A vacuum pump with its motor, up to 45 kg together, stands on a machine frame. This part carries it between four rubber mounts and the motor's feet. Datum: the frame's top, midway between the mounts.
- Mounts: ±95 mm across, ±110 mm along. Rubber pads, 24 mm across and 12.5 mm high, carry the part and should be squeezed about 1 mm. Rubber heads, 20 mm across, rest on it at 15 mm height, with 13 mm waists passing down through it.
- A steel collar, 18 mm across, in each head must hold the part if the machine is tipped.
- The motor stands on a sheet whose underside is 48.5 mm up: M8 studs ±70 mm across, 14 and 114 mm behind centre. M5 screws hold the sheet, ±65 mm across, 105 mm ahead.
- The nearest cable's inner side hangs 90 mm left of centre: above 20 mm height, stay within 88 mm.
- Earthed through the studs; only the mounts may touch the frame.
- 3,000 a year.

The mounts sit low and wide, the motor high and narrow, so the foot is two rails with a raised deck between them. The deck is 170 mm wide at its base, which leaves the cables 5 mm.

I chose die-cast A380. The 3.5 mm walls are too thin for sand casting, and 3,000 a year carries the die. Sides lean 3° for release. On their own, the M8 bosses would stand only about 1 mm off the deck's sides, and the rear pair about 2 mm off the end wall: the die steel in these slits would be too thin to last. So each slit is filled by a web 12 mm wide, over the boss's whole height. At the rear pair, the corner between the two webs is filled as well: left open, it would need a die pin only about 3 by 4 mm at its tip and 20 mm long.

With its top at 15 mm, the rail's 3.5 mm wall squeezes each pad by 1 mm. The mount holes are 13.4 mm at the top: the 13 mm waist drops in, the 18 mm collar cannot follow. The slots from the holes to the outer edge are under 10 mm wide, so they don't release it either. The heads reach in to 85 mm from centre, but the 2 mm fillet at the deck's foot reaches out to 86.4 mm and would lift their inner edges by 0.5 mm. So each hole has a flat seat, 21 mm across at 15 mm height, let into that fillet.

M8 bosses give 17 mm of thread, since aluminium threads need more length than steel ones. Cross ribs under each pair of studs lead the load to the deck's sides. The rim stays at least 2.5 mm above the frame, so all weight rests on rubber. Powder coating is masked where the studs make earth contact.

The model, in build123d:

```python
"""Foot."""

import math
from functools import cache
from build123d import *

AXIS_HEIGHT = 140
FOOT_DEPTH = 241
MOTOR_LENGTH = 283
SHAFT_HEIGHT = 90
MOTOR_FEET = [(x, back) for x in (-70, 70) for back in (56, 156)]  # the motor's own feet, bare metal under their nuts and washers, so that the studs earth this part
POST_HOLE = (5, 10.5, 4.2, 13)
STUD_HOLE = (8, 17, 6.8, 19)
FOOT_WIDTH, FOOT_LENGTH, RAIL_BOTTOM, RAIL_TOP, FOOT_WALL, SOLE_SIZE, SOLE_H = 238, 260, 4.5, 15, 3.5, 40, 2
GUIDE_T = 1.52
BOSS_WEB = 12
DECK_WIDTH, DECK_TOP, DECK_DRAFT, DECK_RIB = 170, AXIS_HEIGHT - SHAFT_HEIGHT - GUIDE_T, 3, 15
FIXINGS = [(x, y) for x in (-95, 95) for y in (-110, 110)]
ISOLATOR_D, ISOLATOR_WAIST = 20, 13
RAIL_SLOT = 9
ISOLATOR_PAD_D = 24
DOWN = (Align.CENTER, Align.CENTER, Align.MAX)


def cones(places, d, start, end, draft):
    """Drafted bosses or holes along z, d across at their start and narrowing toward their end."""
    length = abs(end - start)
    return [Solid.make_cone(d / 2, d / 2 - length * math.tan(math.radians(draft)), length, Plane((*p, start), z_dir=(0, 0, end - start))) for p in places]


def drilled(d, depth, core=None, core_depth=None):
    """A blind hole down from z = 0 with its drill point; if tapped, the thread and the core hole under it."""
    core, core_depth = core or d, core_depth or depth
    with BuildPart() as hole:
        Cylinder(d / 2, depth, align=DOWN)
        with BuildSketch(Plane.XZ):
            Polygon((0, 0), (0, -core_depth - core / 2 * math.tan(math.radians(20))), (core / 2, -core_depth), (core / 2, 0), align=None)
        revolve(axis=Axis.Z)
    return hole.part


DECK_STUDS = [(x, FOOT_DEPTH - MOTOR_LENGTH + back) for x, back in MOTOR_FEET]
GUIDE_SCREWS = [(-65, -105), (65, -105)]
DECK_HOLES = [(DECK_STUDS, STUD_HOLE), (GUIDE_SCREWS, POST_HOLE)]


@cache
def foot_form(wall):
    """Two rails and a deck for the motor; with a wall, the hollow underneath, with its ribs and bosses."""
    with BuildPart() as form:
        for width, top in ((FOOT_WIDTH + 10, RAIL_TOP), (DECK_WIDTH, DECK_TOP)):
            with BuildSketch(Plane.XY.offset(RAIL_BOTTOM)):
                Rectangle(width - 2 * wall, FOOT_LENGTH + 20)
            extrude(amount=top - wall - RAIL_BOTTOM, taper=DECK_DRAFT)
        with BuildSketch(Plane.XY.offset(RAIL_BOTTOM)):
            Rectangle(FOOT_WIDTH - 2 * wall, FOOT_LENGTH - 2 * wall)
        extrude(amount=DECK_TOP, taper=DECK_DRAFT, mode=Mode.INTERSECT)
        fillet(form.edges().filter_by(lambda edge: edge.center().Z > RAIL_BOTTOM + 1), 2)
        with BuildSketch(Plane.XY.offset(RAIL_BOTTOM - 1)):  # slots, and the walls beside them
            for x, y in FIXINGS:
                with Locations((math.copysign(FOOT_WIDTH / 2, x), y)):
                    Rectangle(FOOT_WIDTH - 2 * abs(x) - (ISOLATOR_PAD_D + 3 if wall else 0), RAIL_SLOT + 2 * wall)
        extrude(amount=RAIL_TOP + 1, taper=-2, mode=Mode.SUBTRACT)
        if wall:
            with BuildSketch(Plane.XY.offset(DECK_TOP - DECK_RIB)), Locations(*[(0, y) for x, y in DECK_STUDS + GUIDE_SCREWS if x > 0]):
                Rectangle(DECK_WIDTH, 3)
            extrude(amount=DECK_RIB, taper=-DECK_DRAFT, mode=Mode.SUBTRACT)
            for places, (d, _, _, depth) in DECK_HOLES:
                add(cones(places, 2 * d + 2, DECK_TOP, DECK_TOP - depth - 4, 2), mode=Mode.SUBTRACT)
            side_webs = [((math.copysign(DECK_WIDTH / 2, x), y), (DECK_WIDTH - 2 * abs(x), BOSS_WEB)) for x, y in DECK_STUDS]
            end_webs = [((math.copysign(DECK_WIDTH / 2, x), FOOT_LENGTH / 2), (DECK_WIDTH - 2 * abs(x) + BOSS_WEB, FOOT_LENGTH - 2 * y)) for x, y in DECK_STUDS[1::2]]  # at the rear pair, with the corner
            for webs in (side_webs, end_webs):  # they fill the slits between the studs' bosses and the walls, which are too thin for die steel
                with BuildSketch(Plane.XY.offset(DECK_TOP - STUD_HOLE[3] - 4)):
                    for place, size in webs:
                        with Locations(place):
                            Rectangle(*size)
                extrude(amount=STUD_HOLE[3] + 4, taper=-2, mode=Mode.SUBTRACT)
        else:
            add(cones(FIXINGS, ISOLATOR_WAIST + 0.5, RAIL_TOP + 1, RAIL_TOP - FOOT_WALL - 1, 3), mode=Mode.SUBTRACT)
            add(cones(FIXINGS, ISOLATOR_D + 1, RAIL_TOP, RAIL_TOP + 3, -DECK_DRAFT), mode=Mode.SUBTRACT)  # flat seats for the rubber heads, let into the fillet at the deck's foot
            for places, (_, _, core, depth) in DECK_HOLES:
                add(cones(places, core - 0.3, DECK_TOP + 1, DECK_TOP - depth, 2), mode=Mode.SUBTRACT)
    return form.part


def foot_soles():
    """The rim stands lower at the four corners."""
    outside, inside = [foot_form(wall).faces().sort_by(Axis.Z)[0] for wall in (0, FOOT_WALL)]
    with BuildSketch(Plane.XY.offset(RAIL_BOTTOM)) as corners, GridLocations(FOOT_WIDTH, FOOT_LENGTH, 2, 2):
        Rectangle(2 * SOLE_SIZE, 2 * SOLE_SIZE)
    with BuildPart() as soles:
        for corner in corners.sketch.faces():
            extrude(((outside - inside) & corner).faces(), SOLE_H)
    return soles.solids()


with BuildPart() as foot:
    add(foot_form(0))
    add(foot_form(FOOT_WALL), mode=Mode.SUBTRACT)
    add(foot_soles())
    for places, hole in DECK_HOLES:
        with Locations(*[(*p, DECK_TOP) for p in places]):
            add(drilled(*hole), mode=Mode.SUBTRACT)

result = foot.part
```
